The steering camera of a small quadcopter hangs between two side pieces at the nose; this is the left one. It is carried by a knurled standoff, 4 mm in diameter and 18 mm long between two plates. Take the standoff's foot as datum.

The camera's left face lies 1.5 mm inboard of the standoff's axis. It has two tapped M2 holes: the lower is 13.5 mm ahead of the axis and 5.3 mm up, and with the camera level the other is 6.5 mm above it. The pilot eases the screws, tilts the camera about the lower one between level and 30 degrees up, and tightens them again; the piece itself must stop the tilt at both ends. The camera weighs 8 g, and the nose may rest on the ground with 1.7 N on each side. It flies in dry weather. We build 200 aircraft a year, each with one.

Both the tilt and its stops can live in a single wall, which leaves no small loose pieces. I print it in PA12 powder, stiff enough to clamp against and free of tooling.

The wall is 3.4 mm thick and 16.5 mm high, and stands 0.05 mm clear of the camera so that the camera slides in. A 2.3 mm hole takes the lower screw. Above it a curved slot, 2.6 mm wide on a 6.5 mm radius, guides the upper one. The slot ends where a 2 mm screw has swung through exactly 30 degrees, so its ends are the stops. Tightening both screws clamps the camera's face to the wall.

At the rear the wall runs into a sleeve round the standoff, bored 3.9 mm for a press fit on the knurl. A collar carries the sleeve up to 17.8 mm, so the cheek is shut in between the plates with 0.2 mm to spare.

The part in OpenSCAD (millimetres):

```openscad
// Cheek left. About its standoff's foot. The camera turns on the lower screw; the upper one runs in the slot.

$fn = 96;
eps = 0.01;

PLATE_T = 1.5;
STANDOFF_L = 18;
BELLY_Z = 10.5;
STANDOFF_Z = BELLY_Z + PLATE_T;
NOSE_POST = [11.5, -64];
M2 = 2;
SLEEVE_R = 3.4;
SLEEVE_BORE = 3.9;
SLEEVE_LEAD_IN = 0.4;
EYE_Y = -77.5;
EYE_Z = 17.3;
TILT_RANGE = 30;
// standard 20 mm flight camera, two M2 a side
EYE_W = 20;
EYE_SCREWS = 6.5;
EYE_PLAY = 0.05;
CHEEK_T = 3.4;
CHEEK_H = 16.5;
CHEEK_FRONT = -82.5;
CHEEK_PIVOT = 2.3;
CHEEK_SLOT = 2.6;
CHEEK_ROUND = 0.8;
// shuts the cheek in between the plates
COLLAR_R = 3;
COLLAR_TOP = STANDOFF_L - 0.2;

inner = EYE_W / 2 + EYE_PLAY - NOSE_POST[0];
nose = CHEEK_FRONT - NOSE_POST[1];
outer = inner + CHEEK_T;
pivot = [EYE_Y - NOSE_POST[1], EYE_Z - STANDOFF_Z];

function polar(r, a) = r * [cos(a), sin(a)];

// Points along an arc, without its end point.
function arc(centre, r, from, to, steps = 48) =
    [for (i = [0 : steps - 1]) centre + polar(r, from + (to - from) * i / steps)];

// A slot of the given width along an arc, with round ends.
module slot_arc(centre, r, from, to, width) {
    polygon(concat(
        arc(centre, r + width / 2, from, to),
        arc(centre + polar(r, to), width / 2, to, to + 180),
        arc(centre, r - width / 2, to, from),
        arc(centre + polar(r, from), width / 2, from + 180, from + 360)
    ));
}

// A bore that is pressed 0.1 tight over a standoff's knurl, with a lead-in at its upper end.
module sleeve_bore(height) {
    r = SLEEVE_BORE / 2;
    c = SLEEVE_LEAD_IN;
    rotate_extrude()
        polygon([[0, -eps], [r, -eps], [r, height - c], [r + c + eps, height + eps], [0, height + eps]]);
}

module cheek_outline() {
    polygon(concat(
        [[inner, nose]],
        arc([outer - CHEEK_ROUND, nose + CHEEK_ROUND], CHEEK_ROUND, -90, 0, 24),
        [[outer, nose + CHEEK_ROUND], [outer, -6.5], [SLEEVE_R - 0.1, -0.6], [inner, -0.6]]
    ));
    circle(SLEEVE_R);
}

module side_cuts() {
    overrun = (CHEEK_SLOT - M2) / 2 / EYE_SCREWS * 180 / PI;
    polygon([
        [nose - eps, CHEEK_H - 1.5 - eps],
        [nose + 1.5 + eps, CHEEK_H + eps],
        [nose - eps, CHEEK_H + eps]
    ]);
    polygon([[nose - eps, 1 + eps], [nose - eps, -eps], [nose + 1 + eps, -eps]]);
    translate(pivot)
        circle(CHEEK_PIVOT / 2);
    slot_arc(pivot, EYE_SCREWS, 90 - TILT_RANGE + overrun, 90 - overrun, CHEEK_SLOT);
}

module cheek() {
    difference() {
        union() {
            difference() {
                linear_extrude(CHEEK_H)
                    cheek_outline();
                rotate([90, 0, 90])
                    linear_extrude(4 * SLEEVE_R, center = true)
                        side_cuts();
            }
            cylinder(r = COLLAR_R, h = COLLAR_TOP);
        }
        sleeve_bore(COLLAR_TOP);
    }
}

cheek();
```
